Design the plate that carries a quadcopter's strapped-on battery above its electronics. It rests on 3.5 mm standoffs and takes M2 screws from above at (±10.2, −37), (±10.1, 20) and (±8.3, 61), measured from the centre of the flight boards with the nose toward −y; owners of large boards leave out the pair at y 20. The battery presses with up to 22 N. An action-camera mount rises ahead of y −41.1, and an antenna mount rises behind y 62.2 within 5 mm of the centre line and behind y 64.3 elsewhere. Leads and bare solder joints lie close below, so the plate must insulate. Yearly need: 500.

The hard case is the battery with the middle standoffs left out, when the plate spans 98 mm. Half the load, 11 N, acts 44 mm from the weakest section, where 12.8 mm of width remains beside a window: 484 / (12.8 × 2² / 6) = 57 MPa. Glass-cloth phenolic laminate 2 mm thick stands that and does not conduct. With all six standoffs the figure is about 32 MPa.

The plate is milled flat. It is 24.8 mm wide along most of its length, so a strap can pass round it, and swells slightly at the middle screws to keep an edge round their 2.2 mm holes.

Triangular windows leave diagonal ribs between the two edges, and a window 13 mm wide at the tail gives the battery lead a way down. The front edge stops at y −40.2, short of the camera mount. At the tail two ears reach to y 64 round the last screws, and the space between them is left to the antenna mount.

The part in build123d (millimetres):

```python
"""Top plate."""

from math import radians, sin, tan
from build123d import *

PLATE_T = 2
M2_CLEAR = 2.2
FRONT_POST, REAR_POST = (10.2, -37), (8.3, 61)
MIDDLE_POST = (10.1, 20)  # clears a 36 x 36 board; for a larger one on the 30.5 pattern this pair is taken out
TOP_EDGE = [(0, -39, 0), (6, -39, 2), (8, -40.2, 2), (13.4, -40.2, 3), (12.2, -32, 15), (15.6, -24.6, 1.5), (12.4, -21, 4),
            (12.4, 16, 5), (13.8, MIDDLE_POST[1], 4), (12.4, 24, 5), (12.4, 48, 10), (10.3, 55, 15), (11.5, 64, 2.8),
            (6, 64, 2.6), (4, 58.5, 4), (0, 58.5, 0)]
TOP_FRONT_WINDOWS = [[(0, -33.2, 0), (8.3, -33.2, 1.2), (8.3, -24.7, 1.2), (0, -24.7, 0)],
                     [(0, -17.8, 0), (7, -17.8, 1.2), (0, -8.2, 1.5)]]
TOP_REAR_WINDOWS = [[(0, 37.2, 1.2), (6.5, 46.3, 1.2), (0, 46.3, 0)],
                    [(0, 50, 0), (6.5, 50, 1.2), (6.5, 56.5, 1.2), (0, 53.8, 10)]]
LATTICE_WINDOWS = [[(0, 7.5, 2), (7.2, 17.8, 1.2), (0, 17.8, 0)],
                   [(0, 21.3, 0), (7, 21.3, 1.2), (0, 31, 1.2)]]
LATTICE_SIDE_WINDOWS = [[(8.4, -13.3, 1.2), (8.4, 14.6, 1.2), (3.3, 6.8, 3), (3.3, -6, 3)],
                        [(8.4, 24.5, 1.2), (8.4, 44, 1.2), (2.2, 34.2, 2)]]


def outline(corners):
    """A face through corners (x, y, radius), each rounded by its radius."""
    points = [Vector(x, y) for x, y, _ in corners]
    edges, ends = [], []
    for before, here, after, (_, _, r) in zip(points[-1:] + points, points, points[1:] + points[:1], corners):
        a, b = (before - here).normalized(), (after - here).normalized()
        half = radians(abs(a.get_angle(b))) / 2
        ends.append((here + a * (r / tan(half)), here + b * (r / tan(half))))
        if r:
            edges.append(Edge.make_three_point_arc(ends[-1][0], here + (a + b).normalized() * (r / sin(half) - r), ends[-1][1]))
    edges += [Edge.make_line(p, q) for (_, p), (q, _) in zip(ends, ends[1:] + ends[:1]) if (q - p).length > 1e-6]
    face = Face(Wire(edges))
    return face if face.normal_at().Z > 0 else -face


def flipped(corners):
    return [(-x, y, r) for x, y, r in corners]


def symmetric(half):
    """The whole face of a half outline that starts and ends on the centre line."""
    whole = half + flipped(half[-2:0:-1])
    return outline([c for c in whole if c[0] or c[2]])


def pair(x, y):
    return [(x, y), (-x, y)]


def lattice():
    return [*map(symmetric, LATTICE_WINDOWS), *map(outline, LATTICE_SIDE_WINDOWS), *(outline(flipped(w)) for w in LATTICE_SIDE_WINDOWS)]


with BuildPart() as plate:
    with BuildSketch():
        add(symmetric(TOP_EDGE))
        add([*map(symmetric, TOP_FRONT_WINDOWS + TOP_REAR_WINDOWS), *lattice()], mode=Mode.SUBTRACT)
    extrude(amount=PLATE_T)
    with Locations(*pair(*FRONT_POST), *pair(*MIDDLE_POST), *pair(*REAR_POST)):
        Hole(M2_CLEAR / 2)

result = plate.part
```
